A marking robot's wheel hub has a planetary reduction with three planets on fixed pins. Design the planet. Axial distances run from the carrier's face.

- It meshes with a steel sun of 21 teeth and a steel ring of 87, module 1, 20° pressure angle, at 27 mm from the hub's axis.
- Sun teeth extend from 0.6 to 12 mm, ring teeth from 0.5 to 10.5 mm, of which the last 0.8 mm are chamfered.
- It turns on a 608 bearing, 22 mm outside, which lies from 1.6 to 8.6 mm.
- A pin head, 21.6 mm across, begins at 10.4 mm.
- At assembly the ring slides over the planets from the carrier's side, without sight of the teeth.
- Tooth force is 54 N in steady work and 115 N at peak, at up to 290 rpm.
- It must run quietly, and stay on its bearing when 30 °C warmer than at assembly.
- 1,200 are needed a year.

The orbit fixes the tooth count: (27 − 10.5) × 2 = 33 at module 1. I choose acetal because it runs quietly against steel. A mould hardly pays for 1,200 a year, so the blank is turned and then hobbed.

The face is 9 mm wide, from 1 to 10 mm, inside both mating gears. Between its own chamfer and the ring's, 7.9 mm carry fully: 115 / (7.9 × 1 × 0.37) = 39 MPa at the tooth root at peak, and 18 in steady work.

The bearing seat is 21.92 mm, 0.08 tight. Acetal grows about 0.065 mm more than steel over 22 mm and 30 °C, which leaves 0.015 mm; tolerances and creep can use that up, so I don't count on grip when warm. A lip 1.4 mm thick with a 19 mm bore stops the bearing at the far end. The seat opens towards the carrier. If the grip goes, the lip keeps the gear off the carrier, and the pin head, 2.6 mm wider than the lip's bore, stops it after 0.4 mm the other way.

The tooth ends on the carrier's side are chamfered, 2.1 mm down the tooth and 0.8 along it, so that the ring finds its mesh. Teeth are 0.08 mm thin for backlash.

The model, in CadQuery:

```python
"""Planet gear, about its own axis. z runs towards the carrier, whose face is at z = 25."""

from math import acos, cos, degrees, pi, radians, sin, tan
import cadquery as cq

MODULE = 1
PLANET_TEETH = 33
BACKLASH = 0.08
PLANET_FACE = (15, 24)
PLANET_TIP = MODULE * (PLANET_TEETH / 2 + 1)
TOOTH_LEAD = (2.1, 0.8)  # chamfer of the tooth ends that the ring meets first at assembly: down the tooth, along it
PLANET_BEARING_Z = 16.4
PLANET_PROFILE = [(9.5, PLANET_FACE[0]), (PLANET_TIP, PLANET_FACE[0]), (PLANET_TIP, PLANET_FACE[1] - TOOTH_LEAD[1]), (PLANET_TIP - TOOTH_LEAD[0], PLANET_FACE[1]),
                  (11.4, PLANET_FACE[1]), (10.96, PLANET_FACE[1] - 0.4), (10.96, PLANET_BEARING_Z), (9.5, PLANET_BEARING_Z)]


def polar(r, angle):
    return (r * cos(radians(angle)), r * sin(radians(angle)))


def flank(teeth, radii, thinner):
    """Points (radius, angle from the tooth's middle) of a 20 degree involute."""
    pitch, involute = MODULE * teeth / 2, lambda a: tan(a) - a
    base = pitch * cos(radians(20))
    return [(r, degrees((pi * MODULE / 2 - thinner) / (2 * pitch) + involute(radians(20)) - involute(acos(min(base / r, 1))))) for r in radii]


def gear_corners(teeth, root, tip, thinner):
    base = max(root, MODULE * teeth / 2 * cos(radians(20)))
    points = flank(teeth, [root] * (root < base) + [base + (tip - base) * k / 3 for k in range(4)], thinner)
    tooth = [(r, -a) for r, a in points] + points[::-1]
    return [polar(r, a + 360 * k / teeth) for k in range(teeth) for r, a in tooth]


def make_planet_gear():
    teeth = (
        cq.Workplane("XY", origin=(0, 0, PLANET_FACE[0]))
        .polyline(gear_corners(PLANET_TEETH, MODULE * (PLANET_TEETH / 2 - 1.25), MODULE * (PLANET_TEETH / 2 + 1.05), BACKLASH))
        .close()
        .extrude(PLANET_FACE[1] - PLANET_FACE[0])
    )
    return (
        cq.Workplane("XZ")
        .polyline(PLANET_PROFILE)
        .close()
        .revolve(360, (0, 0), (0, 1))
        .intersect(teeth)
    )


result = make_planet_gear()
```
